Design the left side cover at a floor robot's foot. Datum: the robot's middle and the floor.

- Outer line: a shared oval, 338 mm from the middle at its widest.
- Front neighbour: ends 193 mm ahead, but 147 mm ahead above 208 mm height. Its lower edge is at 72 mm.
- Rear neighbour: starts 139 mm behind.
- A sensor looks out above the cover, so from 220 to 249 mm height it must stand 43 mm further in.
- Fixing: brackets behind that set-back part, tapped M4, at 122 ahead and 96 behind, 234 mm high.
- A side brush of 144 mm radius turns 258 ahead and 245 out. Its tufts pass under the cover up to 35 mm high.
- The tyre's outer face is at 279 mm.
- Two stops on the frame stand 1.5 mm behind the cover's wall and back it when it is pressed: one 175 mm ahead, 128 to 136 mm high, and one at the rear seam, 138 mm behind, 135 to 164 mm high.

A rubber contact edge is glued along the lower rim, which must not bow when pressed. Wet floors; 2,000 a year.

ABS, injection moulded at 3.5 mm, gives the curved face, the ledge and the ribs in one piece. Drawn sideways, the set-back neck is no undercut.

The rim starts at 72 mm to match the front neighbour and clear the brush. Between 165 and 76 mm ahead of the middle it falls to 39 mm, so that the rest of the side is covered nearly to the floor. The front edge is stepped like its neighbour's. About 2 mm is left at each seam.

Three level ribs, 210 mm long, stiffen the inside at 80, 115 and 150 mm. They lie along the mould's pull and end 324 mm from the middle, well clear of the tyre.

Alone, they wouldn't keep the rim from bowing: the contact edge's middle is 44 mm high, 36 mm below the lowest rib. Taken as a beam of 313 mm between the stops, the face with these three has about 1,900 mm⁴; with ABS at 2,300 N/mm², 50 N in the middle would bow it by 50 × 313³ / (48 × 2,300 × 1,900) = 7 mm. So a fourth rib follows the rim 5 mm above its edge, from 160 ahead to 130 behind, and reaches in to 304 mm from the middle. For the mould it thins from 2.1 mm at the wall to 1.6 mm at its tip. With the lowest 23 mm of the wall it has about 11,600 mm⁴, and the rim bows by 1.2 mm between stops at its own height. The stops stand 51 and 91 mm above the contact edge's middle, so the frame's designer is asked to carry both down in 6 mm plate, still 1.5 mm behind the wall: the front one to 74 mm above the floor, the rear one to 40 mm and, for the tyre, no nearer the middle than 290 mm. The rib clears the tyre by 25 mm, and the roller drive's cover, at 298 mm, by 6 mm. The contact edge's lead runs 315 mm from the middle and would cross the rib; the wiring's designer is asked to lay it at 298 mm until it is ahead of the rib's end.

Two countersunk screws hold the neck. Their holes are drilled in a jig.

The part in build123d (millimetres):

```python
"""Left skirt."""

import math
from bisect import bisect
from functools import cache
from build123d import *

SIDES = (-1, 1)
CUT = Mode.SUBTRACT
WALL = 3.5
SIDE_DRAFT = 0.012  # both ways from the widest line
SKIRT_PLAN = (-381, 388, 338, -100, 5.6, 3.9)
SKIRT_TOP = 220
SKIRT_ROWS = [(10, 0), (100, 1.2), (150, 2.6), (175, 4.2), (198, 8)]  # height, inset
SKIRT_SHOULDER = 27
NECK_INSET, NECK_TOP = 43, 249
SKIRT_SPLITS = (-192, -146, 138)  # front skirt below and above its step, rear skirt
SKIRT_STEP_Z = 207
RIM_FRONT = 72
RIM_SIDE = 39
RIM_RAMP = (-165, -76)
RIM_RIB = (-160, 130, 304, 5)  # front and rear end, its tip's distance from the middle, height over the rim


def between(rows, v):
    """The row at v, on a smooth curve through the rows."""
    k = min(max(bisect([r[0] for r in rows], v) - 1, 0), len(rows) - 2)
    before, a, b, after = rows[max(k - 1, 0)], rows[k], rows[k + 1], rows[min(k + 2, len(rows) - 1)]
    h = b[0] - a[0]
    t, p, q = (v - a[0]) / h, h / (b[0] - before[0]), h / (after[0] - a[0])
    return [(1 + 2 * t) * (1 - t) ** 2 * a[i] + t * (1 - t) ** 2 * p * (b[i] - before[i]) + t * t * (3 - 2 * t) * b[i] + t * t * (t - 1) * q * (after[i] - a[i]) for i in range(1, len(a))]


def ease(t):
    t = min(max(t, 0), 1)
    return t * t * (3 - 2 * t)


def off_plan(x, y, front, rear, half, widest, full_front, full_rear, end=0):
    """How far x, y lies outside a full oval. For a shell of the front (-1) or rear (1) end, the draft runs on past the widest line."""
    long, n = (widest - front, full_front) if x < widest else (rear - widest, full_rear)
    run = abs(x - widest)
    return (((run / long) ** n + (abs(y) / (half - SIDE_DRAFT * (end * (x - widest) if end else run))) ** n) ** (1 / n) - 1) * half


def skirt_skin(x, y, z):
    return off_plan(x, y, *SKIRT_PLAN)


def meet(skin, start, way, depth=0.0):
    """Where a ray from inside leaves the skin, moved in by depth; and the skin's normal there."""
    (x, y, z), (u, v, w), low, high = start, way, 0.0, 520.0
    for _ in range(22):
        s = (low + high) / 2
        low, high = (s, high) if skin(x + s * u, y + s * v, z + s * w) < 0 else (low, s)
    x, y, z = x + low * u, y + low * v, z + low * w
    normal = Vector(skin(x + 1, y, z) - skin(x - 1, y, z), skin(x, y + 1, z) - skin(x, y - 1, z), skin(x, y, z + 1) - skin(x, y, z - 1)).normalized()
    return Vector(x, y, z) - normal * depth, normal


def steps(*marks):
    """Values from mark to mark: start, count, end, count, end, ..."""
    return [a + (b - a) * k / n for a, n, b in zip(marks[0::2], marks[1::2], marks[2::2]) for k in range(n)] + [marks[-1]]


def skin_loft(skin, levels, half_turn, depth, start=0):
    """A smooth solid through rings on the skin. A level is (height, depth, degrees that the rays rise); half_turn lists bearings from start, 0 to 180."""
    turn = half_turn[:-1] + [360 - a for a in half_turn[:0:-1]]
    rings = []
    for k, (z, inset, rise) in enumerate(levels):
        up, out = math.sin(math.radians(rise)), math.cos(math.radians(rise))
        points = [meet(skin, (0, 0, z), (out * math.cos(math.radians(a + start)), out * math.sin(math.radians(a + start)), up), depth + inset)[0] for a in turn]
        if k in (0, len(levels) - 1):
            points = [Vector(p.X, p.Y, points[0].Z if rise else z) for p in points]
        rings.append(Wire([Edge.make_spline(points, periodic=True, parameters=[a / 360 for a in turn] + [1])]))
    return Solid.make_loft(rings)


def graded(*marks):
    """Steps that grow and shrink gently: a loft through uneven sections ripples."""
    values = steps(*marks)
    for _ in range(3):
        values[1:-1] = [(a + 2 * b + c) / 4 for a, b, c in zip(values, values[1:], values[2:])]
    return values


@cache
def skirt_form(depth, start=0):
    knee, tuck = SKIRT_ROWS[-1]
    rise = SKIRT_TOP - knee
    levels = [(z, between(SKIRT_ROWS, z)[0] + depth, 0) for z in graded(24 - depth, 30, 192)]
    for angle in steps(18, 7, 82):
        up, out = math.sin(math.radians(angle)), math.cos(math.radians(angle))
        levels.append((SKIRT_TOP - 1.2 - 1.4 * rise * (1 - up) - depth * up, tuck + SKIRT_SHOULDER * (0.95 - out) + depth * out, 0))
    levels += [(SKIRT_TOP - drop - depth, NECK_INSET + more, 0) for drop, more in ((1.2, -8.5), (0.9, -4), (0.6, 0.5), (0.3, 5), (0, 9.5))]  # the ledge
    return skin_loft(skirt_skin, levels, steps(0, 36, 180), 0, start)


@cache
def neck_form(depth, start=0):
    return skin_loft(skirt_skin, [(200 - depth, NECK_INSET, 0), (NECK_TOP + 6 + depth, NECK_INSET + 0.7, 0)], steps(0, 36, 180), depth, start)


def facing(point, normal):
    return Plane(point, Vector(0, 0, 1).cross(Vector(normal)), normal)


def across(*runs, y=(-450, 450)):
    """A prism across the robot. Each run is a point (x, z) or a list of points on one smooth curve."""
    runs = [[Vector(x, y[0], z) for x, z in (run if isinstance(run, list) else [run])] for run in runs]
    edges = [Edge.make_spline(run) for run in runs if len(run) > 1]
    edges += [Edge.make_line(a[-1], b[0]) for a, b in zip(runs, runs[1:] + runs[:1]) if (a[-1] - b[0]).length > 0.01]
    return Solid.extrude(Face(Wire(edges)), (0, y[1] - y[0], 0))


def block(x, y, z):
    """A box between the given pairs of coordinates."""
    return Solid.make_box(abs(x[1] - x[0]), abs(y[1] - y[0]), abs(z[1] - z[0]), Plane((min(x), min(y), min(z))))


def rod(plane, d, z0, z1):
    """A cylinder along a plane's z."""
    return Solid.make_cylinder(d / 2, z1 - z0, plane.offset(z0))


def oval(plane, w, h, r, z=0, at=(0, 0)):
    """A rounded rectangle above a plane, as a section to loft."""
    face = Face.make_rect(w, h)
    return plane * Pos(*at, z) * face.fillet_2d(r, face.vertices()).outer_wire()


def swell(*sections):
    return Solid.make_loft(list(sections), ruled=len(sections) == 2)


NECK_SCREW_Z = 234
NECK_FLANK_X, NECK_REAR_Y = (-122, 96, 170), 100
DOOR_BOSSES = ((22, 32), (-129, 131))
DOOR_BOSS_Y = 317


def turned(plane, angle):
    return Plane(plane.location * Rot(0, 0, angle))


def neck_screws():
    """Upright seats on the skirts' neck: the left skirt's screws, the door's catch, the rear skirt's screws."""
    def seat(start, way):
        point, normal = meet(skirt_skin, start, way, NECK_INSET + 0.4)
        return facing(point, normal)

    left, right = ([seat((x, 0, NECK_SCREW_Z), (0, side, 0)) for x in NECK_FLANK_X] for side in SIDES)
    return left[:2], right[1], [left[2], right[2]] + [seat((0, side * (NECK_REAR_Y + 3), NECK_SCREW_Z), (1, 0, 0)) for side in SIDES]


def taper(plane, d0, d1, z0, z1):
    """A lofted cone along a plane's z."""
    return Solid.make_loft([Wire.make_circle(d / 2, plane.offset(z)) for d, z in ((d0, z0), (d1, z1))]).transform_geometry(Matrix())


def sink_screws(seats):
    """Holes for countersunk M4 screws."""
    add([rod(seat, 4.5, -9, 9) for seat in seats], mode=CUT)
    add([taper(turned(seat, 90), 3.2, 15.2, -3, 3) for seat in seats], mode=CUT)


def boss(end, long):
    """A drafted boss for an M4 insert, or a peg. The plane lies on its end, and z points away from the wall."""
    return taper(end, 9.2 + long / 18, 9.2, -long, 0) - rod(end, 5, -8.5, 1) - taper(end, 4.8 - (long - 7) / 18, 4.8, -long - 1, -8)


def pad(plane, w, h, r, z0, z1, draft=2):
    """A rounded rectangle of that size at z0, growing toward z1."""
    more = abs(z1 - z0) * math.tan(math.radians(draft))
    return swell(oval(plane, w, h, r, z0), oval(plane, w + 2 * more, h + 2 * more, r + more, z1)).transform_geometry(Matrix())


def rim_height(x):
    return RIM_FRONT + (RIM_SIDE - RIM_FRONT) * ease((x - RIM_RAMP[0]) / (RIM_RAMP[1] - RIM_RAMP[0]))


def rim_rib(side):
    """A deep rib behind the contact edge; it follows the rim, and thins toward its tip."""
    front, rear, tip, over = RIM_RIB
    xs = steps(front, 8, RIM_RAMP[1]) + [rear]

    def section(y, half):
        low, high = ([Vector(x, side * y, rim_height(x) + over + k * half) for x in xs] for k in SIDES)
        return Wire([Edge.make_spline(low[:-1]), Edge.make_line(low[-2], low[-1]), Edge.make_line(low[-1], high[-1]),
                     Edge.make_line(high[-1], high[-2]), Edge.make_spline(high[-2::-1]), Edge.make_line(high[0], low[0])])

    return swell(section(tip, 0.8), section(SKIRT_PLAN[2], 1.1)).transform_geometry(Matrix())


def door_outline(side):
    (below, above, rear), (low, high) = SKIRT_SPLITS, sorted((side * 270, side * 400))
    ramp = [(x, rim_height(x)) for x in steps(RIM_RAMP[0], 8, RIM_RAMP[1])]
    step, notch = SKIRT_STEP_Z - 1, ((-4, 84, NECK_TOP - 5), (-94, -4, SKIRT_TOP + 3))[side > 0]
    top = [(notch[1] + 4, NECK_TOP), (notch[1], notch[2]), (notch[0], notch[2]), (notch[0] - 4, NECK_TOP)]
    return across((below + 1, RIM_FRONT), ramp, (rear - 1, RIM_SIDE), (rear - 1, NECK_TOP), *top, (above + 1, NECK_TOP), (above + 1, step), (below + 1, step), y=(low, high))


def waist_form(wall, start):
    """Skirt and neck along the sides (0) or round the rear (180), rounded where the neck stands on the ledge."""
    front, rear = (SKIRT_SPLITS[2] - 30, 460) if start else (SKIRT_SPLITS[0] - 30, SKIRT_SPLITS[2] + 30)
    form = ((skirt_form(wall, start) + neck_form(wall, start)) & block((front - wall, rear + wall), (-450, 450), (0, 300))).solid()
    foot = [edge for edge in form.edges() if all(abs((edge @ t).Z - (SKIRT_TOP - 0.6 - wall)) < 0.25 for t in (0, 0.5, 1))]
    return form.fillet(WALL / 2 + wall, foot)


@cache
def waist_outside(start):
    return waist_form(0, start)


@cache
def waist_room(start):
    return waist_form(WALL, start)


def door_bosses():
    return [Plane((x, DOOR_BOSS_Y, z), (1, 0, 0), (0, -1, 0)) for x, z in grid(*DOOR_BOSSES)]


@cache
def door_room(side):
    ribs = [pad(facing((15, side * 324, z), (0, side, 0)), 210, 1.6, 0.5, 0, 14, 1) for z in (80, 115, 150)] + [rim_rib(side)] * (side < 0)
    return waist_room(0).cut(*ribs, *(boss(end, 22) for end in door_bosses() if side > 0))


def grid(pitch, at=(0, 0)):
    return [(at[0] + i * pitch[0] / 2, at[1] + k * pitch[1] / 2) for i in (SIDES if pitch[0] else [0]) for k in (SIDES if pitch[1] else [0])]


side = -1

with BuildPart() as skirt:
    add(waist_outside(0))
    add(door_outline(side), mode=Mode.INTERSECT)
    add(door_room(side), mode=CUT)
    if side < 0:
        sink_screws(neck_screws()[0])

result = skirt.part
```
